- Links four guide blocks inside a covered beam to the tool carriage in front of it.
- Datum: middle of the blocks' top faces; x along the beam, y across, z outward, in mm.
- Blocks at (±34, ±30), each with four M3 threads, 20 × 25 apart.
- The only ways out are two slots, y from 45 to 56 on each side. The cover between them reaches z = 32.
- Carriage plate: four M4 screws at (±40, ±50.5). Its locating recess is 110.15 wide in y, with its floor at z = 35.
- Belt clamp: top face at z = 3, within x ±12 and y 4 to 20, with M3 threads at (±7, 7). It must be located; pull 81 N.
- Sensor flag: M3 at (37, −33) and (47, −33).
- End bumpers, 12 across, at y ±20, z = 5.5, face it from x = −57 and x = 56 at the ends of travel.
- Load: 114 N up to 240 in front of the rails, 27 N·m.
- 120 a year, two a machine.

The load has to leave through two 11 mm slots, so the saddle is a plate with two upright cheeks. Each cheek is 9 mm thick and has 1 mm of air on both sides.

I mill it in one piece from 6061. Bolted-on cheeks would add two joints just where the carriage takes its alignment. The cheeks' outer faces are 110 mm apart and stand in the plate's recess with 0.15 mm of play, so the recess sets the bare plate's height while it is screwed on. It can't carry the carriage: 27 N·m would tip it off the 1 mm lip, so the rest goes on only when the plate's four screws are tight.

The web is 8 mm thick. At the cheeks 27 N·m becomes a pair of 267 N forces. With a 20.5 mm arm to the rail line, bending in the 110 × 8 section is about 5 MPa, so stiffness and thread depth set the thickness.

A 3 mm deep pocket underneath places the belt clamp and leaves 5 mm of web. Block screws are counterbored. The 110 mm length leaves 2 mm to the bumpers on the −x side and 1 mm on the +x side.

The part in build123d (millimetres):

```python
"""X saddle. Its cheeks pass through the slots beside the cover.

z = 0 is the seat of the rails, 16 below the blocks' top faces, so z here is the brief's z + 16.
"""

from build123d import *

RAIL_Y = 30
BLOCK_H = 16
BLOCK_HOLES = (20, 25)
SADDLE_L, SADDLE_T, BLOCK_X = 110, 8, 34
CHEEK_IN, CHEEK_OUT, CHEEK_HOLE_Y = 46, 55, 50.5
COVER_H = 12
JAW_L = 24
JAW_Z = (0.6, 19)
JAW_Y = 7
JAW_PITCH = 14
SENSOR_Y = -33
FLAG_HOLES = (-18, -8)
SADDLE_TOP = BLOCK_H + SADDLE_T
X_DEPTH = 36
X_CHEEK_HOLE_X = 40
X_CHEEK_TOP = X_DEPTH + COVER_H + 2
X_PLATE_SINK = 1
CLEAR = {3: 3.4, 4: 4.5, 5: 5.5, 6: 6.6, 8: 9}
COUNTERBORE = {3: (6.5, 3.4), 4: (8, 4.4), 5: (9.5, 5.4), 6: (11, 6.4), 8: (14, 8.6)}
UP = (0, 0, 1)
RIGHT = (1, 0, 0)
HIGH = (Align.CENTER, Align.CENTER, Align.MAX)
CUT = Mode.SUBTRACT


def pair(v):
    return (-v, v)


def grid(dx, dy, x=0, y=0):
    """The four corners of a rectangle."""
    return [(x + i, y + j) for i in pair(dx / 2) for j in pair(dy / 2)]


def level(points, z):
    return [(x, y, z) for x, y in points]


def facing(point, way, x_dir=None):
    return Location(Plane(origin=point, x_dir=x_dir, z_dir=way))


def holes(points, way, d, depth):
    """Holes in a face that looks along way. One of a thread's own diameter is tapped."""
    with Locations(*[facing(p, way) for p in points]):
        Cylinder(d / 2, depth, align=HIGH, mode=CUT)


def counterbores(points, way, m, depth, sink=None):
    holes(points, way, CLEAR[m], depth)
    holes(points, way, COUNTERBORE[m][0], sink or COUNTERBORE[m][1])


def outline(corners):
    """A face from corners (u, v), or (u, v, radius) where they are rounded."""
    with BuildSketch() as face:
        points = [c[:2] for c in corners]
        clockwise = sum(a[0] * b[1] - a[1] * b[0] for a, b in zip(points, points[1:] + points[:1])) < 0
        Polygon(*(points[::-1] if clockwise else points), align=None)
        for u, v, *radius in corners:
            if radius:
                fillet(face.vertices().sort_by_distance((u, v, 0))[0], radius[0])
    return face.sketch


def mirrored(half):
    """The corners of a section that is symmetric about u = 0."""
    return half + [(-c[0], *c[1:]) for c in half[::-1]]


def along_x(section, xs, mode=Mode.ADD):
    """Extrudes a section drawn in (y, z)."""
    extrude(Plane.YZ.offset(min(xs)) * section, amount=abs(xs[1] - xs[0]), dir=RIGHT, mode=mode)


def along_z(section, zs, mode=Mode.ADD):
    extrude(Plane.XY.offset(min(zs)) * section, amount=abs(zs[1] - zs[0]), dir=UP, mode=mode)


def rounded(us, vs, r):
    return outline([(us[0], vs[0], r), (us[1], vs[0], r), (us[1], vs[1], r), (us[0], vs[1], r)])


SADDLE_HOLES = [p for x in pair(BLOCK_X) for y in pair(RAIL_Y) for p in grid(*BLOCK_HOLES, x, y)]


def saddle_section(inner, outer, top):
    return outline(mirrored([(outer, BLOCK_H), (outer, top), (inner, top), (inner, SADDLE_TOP)]))


def saddle_holes(block_holes, end):
    counterbores(level(block_holes, SADDLE_TOP), UP, 3, SADDLE_T)
    holes([(end + x, SENSOR_Y, SADDLE_TOP) for x in FLAG_HOLES], UP, 3, SADDLE_T)


JAW_HOLES = [(x, JAW_Y) for x in pair(JAW_PITCH / 2)]


def jaw_seat():
    """A pocket under the saddle that places the belt clamp."""
    along_z(rounded(pair(JAW_L / 2 + 0.1), (0, 24), 3), (BLOCK_H, JAW_Z[1]), CUT)
    holes(level(JAW_HOLES, SADDLE_TOP), UP, CLEAR[3], SADDLE_T)


top = X_CHEEK_TOP + X_PLATE_SINK
with BuildPart() as saddle:
    along_x(saddle_section(CHEEK_IN, CHEEK_OUT, top), pair(SADDLE_L / 2))
    saddle_holes(SADDLE_HOLES, SADDLE_L / 2)
    jaw_seat()
    holes(level(grid(2 * X_CHEEK_HOLE_X, 2 * CHEEK_HOLE_Y), top), UP, 4, 14)

result = saddle.part
```
